A small flux hopper on a welding head has a round neck of 2 mm sheet, 180 mm outside. Its lid must come off for cleaning, yet it has to hold against the slight pressure of the air that brings the flux. This part gives the neck something to screw the lid to, level with its upper edge. A filter cartridge 138 mm in diameter hangs through it. The filter's 2 mm flange and the 3 mm lid lie on top, held by six M5 × 12 screws on a 160 mm circle. Forty hoppers are made each year.

The neck's 2 mm edge is too thin for a thread, so a flat ring is welded inside it. Its outside is 176 mm, the neck's inner diameter, and its bore is 140 mm, which lets the filter pass with 1 mm all round. The 18 mm of width between them also gives the filter's flange a seat to seal on.

The ring is 6 mm thick. After lid and filter flange the screws reach 7 mm down, so they use the whole thread, more than seven pitches of M5. Thinner sheet would need weld nuts, which would collect flux.

The ring is cut from S235 plate with its six holes and then tapped. It welds readily to the sheet neck. With the ring inside, the neck's outside stays smooth and the lid can be as small as the neck itself.

CAD program (OpenSCAD, mm):

```openscad
// Hopper flange.

$fn = 180;

HOPPER_T = 2;
HOPPER_RIM_D = 180;
HOPPER_FLANGE_T = 6;
HOPPER_VENT_D = 140;
HOPPER_LID_PCD = 160;
HOPPER_LID_SCREWS = bolt_circle(HOPPER_LID_PCD, 6);
eps = 0.01;

function polar(radius, angle) = [radius * cos(angle), radius * sin(angle)];

function bolt_circle(pcd, count) =
    [for (k = [0 : count - 1]) polar(pcd / 2, 360 * (k + 0.5) / count)];

// Holes right through a plate that stands on z = 0.
module holes(d, points, depth) {
    for (p = points)
        translate([p[0], p[1], -eps])
            cylinder(d = d, h = depth + 2 * eps);
}

module pipe(d, wall, length) {
    linear_extrude(length)
        difference() {
            circle(d = d);
            circle(r = d / 2 - wall);
        }
}

difference() {
    pipe(HOPPER_RIM_D - 2 * HOPPER_T, (HOPPER_RIM_D - HOPPER_VENT_D) / 2 - HOPPER_T, HOPPER_FLANGE_T);
    holes(5, HOPPER_LID_SCREWS, HOPPER_FLANGE_T);
}
```
